We need a removable closure for the underside of a robot's connector box that also carries the encoders' back-up battery and its small circuit board. A fitter must be able to lower all three together.

Take the middle of the opening as datum, x along its length. The opening is 204 x 58 mm. Round it is a milled seat with four M5 threads at (±108, ±36). The board measures 50 x 100 mm and is centred at x = 48, its long side along x. It stands 8 mm clear on four press-in M3 standoffs with 4.2 mm shanks, at 90 x 40 mm. The battery holder is centred at x = -55 and takes two M4 screws 74 mm apart.

The load is under 0.5 kg, shaken by the robot's starts and stops. The air is dusty. Make 150 a year.

A flat plate does both jobs, since everything it carries stands on one face and passes through the opening. It is laser cut from S235, then drilled, reamed and tapped, and painted.

The outline is 232 x 86 mm with 8 mm corners. That overlaps the opening by 14 mm all round and leaves 7 to 8 mm from the M5 hole centres to the edge.

The plate is 4 mm thick. This gives the two M4 threads 4 / 0.7 = 5.7 turns, so the battery needs no nuts. The four standoff holes are reamed to 4.2 mm because the standoffs are pressed in and must not turn when the board's screws are tightened. The M5 holes are plain 5.5 mm.

The model, in FreeCAD:

```python
"""Battery hatch."""

import FreeCAD as App
import Part
from FreeCAD import Vector


def corners(width, height):
    return tuple((a * width / 2, b * height / 2) for a, b in ((1, 1), (-1, 1), (-1, -1), (1, -1)))


CLEARANCE = {3: 3.4, 4: 4.5, 5: 5.5, 6: 6.6, 8: 9, 10: 11, 12: 13.5, 16: 17.5}  # ISO 273
PANEL_THICK = 4
HATCH_SIZE = (232, 86)
BOARD_AT = 48
BOARD_SCREWS = corners(40, 90)
BATTERY_AT = -55
HATCH_BOLTS = corners(216, 72)
BOARD_BOLTS = tuple((b + BOARD_AT, a) for a, b in BOARD_SCREWS)
BATTERY_BOLTS = ((BATTERY_AT - 37, 0), (BATTERY_AT + 37, 0))


def oblong(width, height, thick, radius):
    """A plate centred on the origin, with rounded corners."""
    plate = Part.makeBox(width, height, thick, Vector(-width / 2, -height / 2, 0))
    return plate.makeFillet(radius, [e for e in plate.Edges if e.BoundBox.ZLength > thick / 2])


def drill(spots, d):
    """Through holes in the panel."""
    return [Part.makeCylinder(d / 2, PANEL_THICK + 2, Vector(x, y, -1)) for x, y in spots]


STANDOFF = 4.2
BATTERY_THREAD = 4

hatch = oblong(*HATCH_SIZE, PANEL_THICK, 8)
hatch = hatch.cut(drill(HATCH_BOLTS, CLEARANCE[5]) + drill(BOARD_BOLTS, STANDOFF) + drill(BATTERY_BOLTS, BATTERY_THREAD))

result = hatch
Part.show(result)
```
